A robot arm's shoulder is driven by a reducer whose output must be held still against the arm's turning base; this part connects the two. The output is 62 mm across, stands 0.8 mm into whatever it is bolted to, and has eight M4 threads on a 46 mm circle, one of them filled by a 5 mm locating pin; a hollow shaft, 26 mm across, turns in its middle and stands a little proud. The base is a 10 mm plate that meets the part's inner face, its middle 56 mm below the shoulder's axis, with five M5 threads 18 mm apart and two 5 mm dowels 54 mm apart. A cowl with an inside radius of 51.5 mm goes over it on three M3 screws on a 71 mm circle. Torque peaks at 72 N m, outdoors. 20 robots are built a year, each with one of these parts.

The output and the base meet one flat face and the cowl lies on the other, so this is a plate: 6 mm of 6061-T6, laser cut, then drilled, reamed and tapped, and black anodised. The top is round with a 45 mm radius, inside the cowl, and the foot is 90 mm wide to take the five screws.

The output needs centring, so a 62.03 mm recess, 0.8 mm deep, is milled into the inner face. Seven M4 screws and the pin hold it. At 72 N m each screw's share is 72 / 0.023 / 7 = 447 N. A 28 mm hole clears the turning shaft.

At the foot the dowels alone can take the torque: 72 / 0.054 = 1,333 N each, which is 44 MPa on 5 × 6 mm of plate. The M5 screws then only clamp. Three M3 threads outside the recess hold the cowl.

CAD program (FreeCAD, mm):

```python
"""Drive upright."""

import math

import FreeCAD as App
import Part
from FreeCAD import Vector

CLEAR = {2.5: 2.9, 3: 3.4, 4: 4.5, 5: 5.5, 6: 6.6}
SEAT_BOND = 0.03  # play of the reducer's output in its recess, on the diameter
DECK_TOP = 334
RED_OUTZ = 19
RED_OUTD = 62
RED_OPCD = 46
RED_SHAFT = 26
OUT_PILOT, OUT_DOWEL = 0.8, (5, 5)  # the output stands so far into what it carries, and a pin in one of its threads clocks it
HOUSING_HUB = 28 + OUT_PILOT
SHOULDER_Z = 442
BASE_Z, BASE_T, BASE_HALF, BASE_SCREWS = DECK_TOP + HOUSING_HUB + RED_OUTZ - OUT_PILOT, 10, 45, (-36, -18, 0, 18, 36)
BASE_DOWELS = (-27, 27)
BASE_DOWEL = (5, 16)
SHAFT_WAY = RED_SHAFT + 2
UPRIGHT_T = 6
RING_PCD = 71


def ring(diameter, count, start=0):
    """Points on a bolt circle."""
    return [(diameter / 2 * math.cos(a), diameter / 2 * math.sin(a)) for a in (math.radians(start + 360 * k / count) for k in range(count))]


def holes(points, d, depth):
    """Round holes from z = 0 up, to take out of a plate."""
    return [Part.makeCylinder(d / 2, depth, Vector(x, y, 0)) for x, y in points]


OUT_DOWEL_AT, *OUT_SCREWS = ring(RED_OPCD, 8)


def output_seat(thickness, way_deep):
    """What a reducer's output takes out of a plate from z = 0 up: pilot recess, way for the input shaft, screw holes and dowel hole. The output's own chamfer leads it in."""
    r, shaft = (RED_OUTD + SEAT_BOND) / 2, SHAFT_WAY / 2
    recess = Part.makeCylinder(r, OUT_PILOT)
    way = Part.makeCylinder(shaft, way_deep)
    screws = holes(OUT_SCREWS, CLEAR[4], thickness)
    dowel = holes([OUT_DOWEL_AT], OUT_DOWEL[0] + 0.03, thickness)
    return recess.multiFuse([way] + screws + dowel).removeSplitter()


def upright():
    """About the shoulder's axis, x up."""
    foot = BASE_Z - SHOULDER_Z
    top_left, top_right = Vector(foot, BASE_HALF, 0), Vector(0, BASE_HALF, 0)
    low_left, low_right = Vector(foot, -BASE_HALF, 0), Vector(0, -BASE_HALF, 0)
    outline = Part.Wire([
        Part.LineSegment(low_left, low_right).toShape(),
        Part.Arc(low_right, Vector(BASE_HALF, 0, 0), top_right).toShape(),
        Part.LineSegment(top_right, top_left).toShape(),
        Part.LineSegment(top_left, low_left).toShape(),
    ])
    plate = Part.Face(outline).extrude(Vector(0, 0, UPRIGHT_T))
    cuts = holes(ring(RING_PCD, 3), 3, UPRIGHT_T)
    cuts += holes([(foot + BASE_T / 2, y) for y in BASE_SCREWS], CLEAR[5], UPRIGHT_T)
    cuts += holes([(foot + BASE_T / 2, y) for y in BASE_DOWELS], BASE_DOWEL[0] + 0.03, UPRIGHT_T)
    return plate.cut(cuts)


result = upright().cut(output_seat(UPRIGHT_T, UPRIGHT_T))
Part.show(result)
```
